A painting robot's wrist swings in this piece at the forearm's end. From the wrist centre, x forward and y along the swing axis, the forearm tube ends at x = -213 with a 94 mm spigot 4 mm long, twelve M5 screws and a 5 mm pin on a 115 mm circle. The wrist is 62 mm wide and its back sweeps a 69 mm radius; its round nose, 72 mm across from 67 mm ahead of the swing axis, swings 122.5 degrees either way; its reducer (90 mm flange, 72 mm pilot, eight M4 on 81 mm) seats at y = -48, and a 65 mm bearing, y = 37 to 44, must float along its axis. A 60 mm square motor, 100 mm long, lies parallel to y and drives the reducer by a belt at 121.2 mm centres. A cover on eight M3 screws closes the belt's side, another on six M3 the bearing's side, and a lip seal, 54 x 72 x 7 mm, shares the bore of the reducer's pilot. The tube joint sees 110 N m of bending and 127 N m of twist; 16.5 mm of leads pass inside; low mass matters; 300 a year.

Hollow, light and full of bosses, this is a cored sand casting in A356, heat treated to T6 and parted on the plane of the two axes.

The slot is 67 mm wide, 2.5 mm clear of the wrist on each side, and ends at x = -80, 11 mm behind its sweep. The nose is wider than the slot and must pass outside the cheeks: at full swing it clears the edge of the reducer's cheek, 47 mm from the parting, by about 2.4 mm. The reducer's cheek is 34.5 mm thick to house it; the other holds only the bearing and needs 16.5.

The motor lies across the root within the 118 mm over both cheeks. The wall above and below its room is about 11 mm thick at the front and thins to about 6 at the tail; towards the slot it is 7 mm. A pocket at y = -52 seats its plate.

The bearing's bore runs straight through its cheek, so the bearing can float. Being smaller than the reducer's pilot, it is bored through that pilot in the same setting, which keeps the two in line.

At the tube, twelve M5 at only 5 kN hold 12 × 5,000 × 0.15 × 0.0575 = 518 N m of twist.

CAD program (build123d, mm):

```python
"""Fork."""

import math
from collections import namedtuple
from functools import cache
from build123d import *

FOREARM = 680
DRAFT = 1.5
LEAD_IN = 0.5                    # chamfer at the mouth of a pilot
EDGE_BREAK = 0.5                 # chamfer on cut edges that a hand meets
DRILL_POINT = 140
PITCH = {3: 0.5, 4: 0.7, 5: 0.8, 6: 1, 8: 1.25, 10: 1.5, 12: 1.75, 14: 2, 16: 1.5, 24: 1.5, 36: 1.5}
TAP_DRILL = {3: 2.5, 4: 3.3, 5: 4.2, 6: 5, 8: 6.8, 10: 8.5, 12: 10.2, 16: 14.5, 24: 22.5, 36: 34.5}
ZERO_PIN, NOTCH_DEEP, NOTCH_L = 8, 3, 6   # at an axis's zero, a gauge pin lies in the two notches across its seam
TUBE_PIN = (5, 10)
X, Y, Z = Vector(1, 0, 0), Vector(0, 1, 0), Vector(0, 0, 1)
Holes = namedtuple("Holes", "face spots d depth kind sink_d sink point", defaults=("drill", 0, 0, DRILL_POINT))   # drill, tap or ream; counterbored first
Seat = namedtuple("Seat", "face d rise cored lead_in ramp", defaults=(0, 0, 0))   # round pocket: floor at the face, open over rise; ramp: length of a slender lead-in
Band = namedtuple("Band", "face d inner rise")                            # ring-shaped face round something that stands
Recess = namedtuple("Recess", "face corners rise")                        # pocket of any convex outline
Facing = namedtuple("Facing", "face length width rise")                   # plain face, centred on the face's origin
Slot = namedtuple("Slot", "face length d rise")                           # round-ended, from the face's origin along x to its open end
Groove = namedtuple("Groove", "face inner width depth")                   # for an O-ring in a face
Rim = namedtuple("Rim", "face d hollow first sweep", defaults=(False, 0, 360))   # broken edge of a round boss, or of a pocket's mouth
Verge = namedtuple("Verge", "face circles")                               # broken edge all round an outline
Arris = namedtuple("Arris", "face start end")                             # broken straight edge, with the metal on its right
Mouths = namedtuple("Mouths", "face spots d")                             # broken edges of holes


def face(origin, normal):
    return Plane(origin, x_dir=Y if abs(normal.X) > 0.99 else X, z_dir=normal)


def ring(d, count, first=0):
    return on_circle(d, [first + 360 * k / count for k in range(count)])


def on_circle(d, angles):
    return [(d / 2 * math.cos(math.radians(a)), d / 2 * math.sin(math.radians(a))) for a in angles]


def both_sides(half):
    """Corners or spots mirrored about the x axis, in order round the outline."""
    return [(x, -y, *r) for x, y, *r in half if y] + [c for c in reversed(half)]


def oblong(x0, x1, y0, y1, r):
    return [(x0, y0, r), (x1, y0, r), (x1, y1, r), (x0, y1, r)]


def rounded(corners):
    """The corner circles (x, y, r) of a polygon that runs anticlockwise; r is negative in a hollow corner."""
    circles = []
    for before, (x, y, r), after in zip(corners[-1:] + corners[:-1], corners, corners[1:] + corners[:1]):
        here = Vector(x, y)
        a, b = (Vector(*before[:2]) - here).normalized(), (Vector(*after[:2]) - here).normalized()
        centre = here + (a + b).normalized() * (r / math.sin(math.acos(a.dot(b)) / 2))
        circles.append((centre.X, centre.Y, math.copysign(r, b.cross(a).Z)))
    return circles


def tangents(circles, inset=0):
    """The straight runs (start, end) of a band laid round the circles."""
    runs = []
    for (x0, y0, r0), (x1, y1, r1) in zip(circles, circles[1:] + circles[:1]):
        way = math.atan2(y1 - y0, x1 - x0) - math.asin((r1 - r0) / math.hypot(x1 - x0, y1 - y0))
        out = Vector(math.sin(way), -math.cos(way))
        runs.append((Vector(x0, y0) + out * (r0 - inset), Vector(x1, y1) + out * (r1 - inset)))
    return runs


def outline(circles, inset=0):
    """The face inside that band."""
    runs, edges = tangents(circles, inset), []
    for (start, end), (following, _) in zip(runs, runs[1:] + runs[:1]):
        edges.append(Edge.make_line(start, end))
        if (following - end).length > 1e-6:
            edges.append(Edge.make_tangent_arc(end, end - start, following))
    return Face(Wire(edges))


def prism(plane, circles, height, inset=0):
    with BuildPart() as body:
        extrude(plane * outline(circles, inset), height, dir=plane.z_dir)
    return body.part


def block(plane, circles, up, down=0, edge=0, inset=0, draft=DRAFT):
    """A cast body: widest on the plane, drafted above and below it, its far edges rounded."""
    levels = [z for z in (-down, up) if z]
    with BuildPart() as body:
        loft([plane.offset(z) * outline(circles, inset + abs(z) * math.tan(math.radians(draft))) for z in sorted([0, *levels])], ruled=True)
        if edge:
            fillet([e for e in body.edges() if any(abs(plane.to_local_coords(e.center()).Z - z) < 0.01 for z in levels)], edge)
    return body.part


def turned(profile, plane=Plane.XY):
    """A round body about the plane's normal, from points (r, z) or (r, z, corner radius) that run anticlockwise."""
    with BuildPart() as body:
        section = Plane(plane.origin, x_dir=plane.x_dir, z_dir=-plane.y_dir)
        revolve(section * outline(rounded([(*p, 0)[:3] for p in profile])), Axis(plane.origin, plane.z_dir))
    return body.part


def sleeve(bore, d, z0, z1, plane=Plane.XY):
    return turned([(bore / 2, z0), (d / 2, z0), (d / 2, z1), (bore / 2, z1)], plane)


def flute(end, r, angle, length, d, deep, run_out=5):
    """Along the rim, of radius r, of an end face."""
    return Slot(Plane(end.location * Rot(0, 0, angle) * Pos(r - deep + d / 2, 0, -length)), run_out, d, length + 0.5)


def zero_notch(seam, r, angle, length=NOTCH_L, run_out=5):
    """The two notches of a joint have the same r, unless one runs right through its rim."""
    return flute(seam, r, angle, length, ZERO_PIN, NOTCH_DEEP, run_out)


def drilled_depth(holes):
    return holes.depth + {"drill": 0, "tap": 2 * PITCH.get(holes.d, 1), "ream": 1}[holes.kind]


def cutters(*features):
    """The room that the machined features take out of a piece."""
    rooms, wedge = [], [(-2 * EDGE_BREAK, EDGE_BREAK), (EDGE_BREAK, -2 * EDGE_BREAK), (EDGE_BREAK, EDGE_BREAK)]   # outward and upward from an edge
    for f in features:
        if isinstance(f, Seat):
            r, c = f.d / 2, f.lead_in
            mouth = [(r, f.rise - (f.ramp or c)), (r + c, f.rise)] if c else [(r, f.rise)]
            rooms.append(turned([(0, 0), (r, 0), *mouth, (0, f.rise)], f.face))
        elif isinstance(f, Band):
            rooms.append(sleeve(f.inner, f.d, 0, f.rise, f.face))
        elif isinstance(f, Recess):
            rooms.append(prism(f.face, rounded(f.corners), f.rise))
        elif isinstance(f, Facing):
            rooms.append(prism(f.face, rounded(oblong(-f.length / 2, f.length / 2, -f.width / 2, f.width / 2, 0)), f.rise))
        elif isinstance(f, Slot):
            rooms.append(prism(f.face, [(0, 0, f.d / 2), (f.length, 0, f.d / 2)], f.rise))
        elif isinstance(f, Groove):
            rooms.append(sleeve(f.inner, f.inner + 2 * f.width, -f.depth, 0.5, f.face))
        elif isinstance(f, Rim):
            section = Face(Wire.make_polygon([(f.d / 2 + (-out if f.hollow else out), 0, z) for out, z in wedge]))
            rooms.append(f.face.location * Rot(0, 0, f.first) * Solid.revolve(section, f.sweep, Axis.Z))
        elif isinstance(f, Mouths):
            cone = turned([(0, -f.d / 2 - EDGE_BREAK), (f.d / 2 + 2 * EDGE_BREAK, EDGE_BREAK), (0, EDGE_BREAK)])
            rooms += [f.face.location * Pos(*spot) * cone for spot in f.spots]
        elif isinstance(f, Verge):
            below = f.face.offset(-2 * EDGE_BREAK)
            rooms.append(prism(below, f.circles, 3 * EDGE_BREAK, -2 * EDGE_BREAK) - block(below, f.circles, 3 * EDGE_BREAK, inset=-EDGE_BREAK, draft=45))
        elif isinstance(f, Arris):
            run = Vector(f.end) - Vector(f.start)
            section = Face(Wire.make_polygon([Vector(f.start) + Z.cross(run).normalized() * out + Z * z for out, z in wedge]))
            rooms.append(f.face.location * Solid.extrude(section, run))
        else:
            r, deep = (TAP_DRILL[f.d] if f.kind == "tap" else f.d) / 2, drilled_depth(f)
            wall = [(0, -deep - r / math.tan(math.radians(f.point / 2))), (r, -deep)]
            wall += [(r, -f.depth), (f.d / 2, -f.depth)] if f.kind == "tap" else []
            mouth = [(f.d / 2, 0), (f.sink_d / 2, 0), (f.sink_d / 2, f.sink), (0, f.sink)] if f.sink else [(f.d / 2, 0), (0, 0)]
            hole = turned(wall + mouth)
            rooms += [f.face.location * Pos(*spot) * hole for spot in f.spots]
    return rooms


J4_R = 65
TUBE_X = (187, 467)
TUBE_SPOTS, TUBE_PIN_SPOTS, TUBE_SPIGOT = ring(115, 12, 15), ring(115, 1), 94
FORK_ROOT, FORK_HALF, SLOT_X, SLOT_HALF = TUBE_X[1] - FOREARM, 47, -80, 33.5
BELT_Y, CABLE_Y = -68, 50        # the faces of the two cheeks
BELT_SIDE, CABLE_SIDE = face((0, BELT_Y, 0), -Y), face((0, CABLE_Y, 0), Y)
BELT_CHEEK_R, CABLE_CHEEK_R = 54, 45


def keyhole(r, half, tail_x, tail_half, knee_x=-130, blend=10):
    """Outline of a cheek: round about J5, straight back to the knee, then narrowing to its tail."""
    hollow_x = -math.sqrt((r + blend + 0.05) ** 2 - (half + blend) ** 2)
    tail = rounded([(hollow_x, half, 0), (knee_x, half, 40), (tail_x, tail_half, 7), (tail_x, -tail_half, 7), (knee_x, -half, 40), (hollow_x, -half, 0)])[1:-1]
    return [(0, 0, r), (hollow_x, half + blend, -blend), *tail, (hollow_x, -half - blend, -blend)]


BELT_SPOTS = both_sides([(-190, 27), (-84, 42), *on_circle(2 * BELT_CHEEK_R - 9, [105, 35])])
CABLE_SPOTS = both_sides([(-190, 27), (-84, 36.5), *on_circle(2 * CABLE_CHEEK_R - 9, [55])])
J5_GEAR_D = 90
J5_PILOT = 72
J5_CIRCLE = 81
J5_SEAT = -48
J5_BEARING = (50, 65, 7)
J5_MOTOR_X, J5_PLATE_Y = -121.2, -52
J5_PLATE = [(-167, -29, 5), (-150, -33, 5), (-72, -33, 5), (-72, 33, 5), (-150, 33, 5), (-167, 29, 5)]
J5_PLATE_SPOTS = both_sides([(-160, 21), (-80, 25)])
LEAD_CLIP_X, LEAD_CLIP_REACH = -196, 27   # grips the wrist's leads in the fork's root
J5_NOTCH = 90
J5_NOTCH_R = 41
FORK_CUTS = {
    "root face": Seat(face((FORK_ROOT, 0, 0), -X), 2 * J4_R + 6, 6, 76),
    "root pilot": Seat(face((FORK_ROOT + 4.5, 0, 0), -X), TUBE_SPIGOT, 4.5, 76, LEAD_IN),
    "root screws": Holes(face((FORK_ROOT, 0, 0), -X), TUBE_SPOTS, 5, 13, "tap"),
    "belt face": Facing(face((-72, BELT_Y, 0), -Y), 274, 2 * BELT_CHEEK_R + 8, 6),
    "plate pocket": Recess(face((0, J5_PLATE_Y, 0), -Y), [(x + math.copysign(2.5, x - J5_MOTOR_X), y + math.copysign(0.7, y), 6) for x, y, _ in J5_PLATE], J5_PLATE_Y - BELT_Y),
    "plate screws": Holes(face((0, J5_PLATE_Y, 0), -Y), J5_PLATE_SPOTS, 4, 11, "tap"),
    "J5 seat": Seat(face((0, J5_SEAT, 0), -Y), J5_GEAR_D + 1, J5_SEAT - BELT_Y, J5_PILOT - 6),
    "J5 pilot": Seat(face((0, 2 - SLOT_HALF, 0), -Y), J5_PILOT, 2 - SLOT_HALF - J5_SEAT, J5_PILOT - 6, LEAD_IN),
    "J5 case screws": Holes(face((0, J5_SEAT, 0), -Y), ring(J5_CIRCLE, 8), 4, 9.2, "tap"),
    "belt cover screws": Holes(BELT_SIDE, BELT_SPOTS, 3, 9, "tap"),
    "bearing seat": Seat(face((0, CABLE_Y + 1, 0), -Y), J5_BEARING[1], CABLE_Y + 2 - SLOT_HALF, J5_BEARING[1] - 6),
    "cable face": Facing(face((-72, CABLE_Y, 0), Y), 252, 2 * FORK_HALF + 8, 9),
    "bearing lead-in": Seat(face((0, SLOT_HALF - 1, 0), Y), J5_BEARING[1] - 0.5, CABLE_Y - SLOT_HALF + 1, J5_BEARING[1] - 6, 1.25),
    "clip screw": Holes(face((LEAD_CLIP_X, 0, 0), -X), [(-LEAD_CLIP_REACH, 0)], 5, 9, "tap", 15, 3),
    "root pin": Holes(face((FORK_ROOT, 0, 0), -X), TUBE_PIN_SPOTS, TUBE_PIN[0], TUBE_PIN[1] / 2, "ream"),
    "J5 notch": zero_notch(CABLE_SIDE, J5_NOTCH_R, J5_NOTCH, CABLE_Y - SLOT_HALF + 0.5, 9),
    "hose clip hole": Holes(face((-172, (SLOT_HALF + CABLE_Y) / 2, 38), Z), [(0, 0)], 5, 9, "tap"),
    "cable cover screws": Holes(CABLE_SIDE, CABLE_SPOTS, 3, 9, "tap"),
}


@cache
def fork_skin():
    """Parted on the plane of J4 and J5, z = 0."""
    with BuildPart() as skin:
        for cheek, y0, y1 in ((keyhole(BELT_CHEEK_R, FORK_HALF, -204, 31.5), BELT_Y - 4, -SLOT_HALF), (keyhole(CABLE_CHEEK_R, FORK_HALF - 6, -204, 32.2), SLOT_HALF, CABLE_Y + 4)):
            plan = [(-202, y0, 3), (70, y0, 3), (70, y1, 3), (-202, y1, 3)]
            add(prism(face((0, y1 + 1, 0), -Y), cheek, y1 - y0 + 2) & block(Plane.XY, rounded(plan), 60, 60))
        root = [(-203, -FORK_HALF + 14, 4), (-130, -FORK_HALF, 40), (SLOT_X + 5, -FORK_HALF, 0), (SLOT_X + 5, FORK_HALF, 0), (-130, FORK_HALF, 40), (-203, FORK_HALF - 14, 4)]
        add(prism(face((0, 40, 0), -Y), rounded(root), 80) & block(Plane.XY, rounded(oblong(-210, SLOT_X, -50, 39, 9)), FORK_HALF - 0.2, FORK_HALF - 0.2, edge=5))
        neck = turned([(0, FORK_ROOT - 5), (J4_R - 0.5, FORK_ROOT - 5), (J4_R - 0.5, FORK_ROOT + 13, 2), (54, FORK_ROOT + 15, 5), (42, -140), (0, -140)], face((0, 0, 0), X))
        add(neck & block(Plane.XY, rounded(oblong(FORK_ROOT - 4, 0, -70, 70, 3)), 70, 70))
    return skin.part


@cache
def fork_room():
    """The room of the J5 motor, open to both cheeks and to the tube."""
    with BuildPart() as room:
        add(block(Plane.XY, rounded(oblong(J5_MOTOR_X - 33, J5_MOTOR_X + 34, BELT_Y - 25, CABLE_Y + 25, 5)), 32, 32, edge=3))
        add(block(Plane.XY, rounded(oblong(-160, SLOT_X - 7, -38, 30, 8)), FORK_HALF - 11, FORK_HALF - 11, edge=4))
        add(turned([(0, FORK_ROOT - 30), (39, FORK_ROOT - 28), (39, -175), (34, -150), (0, -150)], face((0, 0, 0), X)))
        add(block(Plane.XY, rounded(oblong(LEAD_CLIP_X - 2, LEAD_CLIP_X + 16, -44, 6.5 - LEAD_CLIP_REACH, 3)), 6.5, 6.5, edge=2), mode=Mode.SUBTRACT)   # the lead clip's boss
        add(block(Plane.XY, rounded(oblong(-184, -150, 20, CABLE_Y + 24, 5)), 22, 22, edge=3))
        add(block(Plane.XY, rounded(oblong(-166, -20, BELT_Y - 24, J5_PLATE_Y - 2.5, 4)), 29, 29, edge=3))
        add(turned([(0, BELT_Y - 28), (J5_GEAR_D / 2 - 2, BELT_Y - 26), (J5_GEAR_D / 2 - 2, J5_SEAT - 2.5), (J5_PILOT / 2 - 3, J5_SEAT - 2.5), (J5_PILOT / 2 - 3, 0), (J5_BEARING[1] / 2 - 3, 1),
                    (J5_BEARING[1] / 2 - 3, CABLE_Y + 24), (0, CABLE_Y + 25)], face((0, 0, 0), Y)))
    return room.part


skin = fork_skin()
room = fork_room()
cuts = FORK_CUTS

with BuildPart() as piece:
    add(skin)
    add(room, mode=Mode.SUBTRACT)
    for kinds in ((Seat, Band, Recess, Facing, Slot, Groove), Holes, (Rim, Verge, Arris, Mouths)):
        if rooms := cutters(*(f for f in cuts.values() if isinstance(f, kinds))):
            add(rooms, mode=Mode.SUBTRACT)

result = piece.part
```
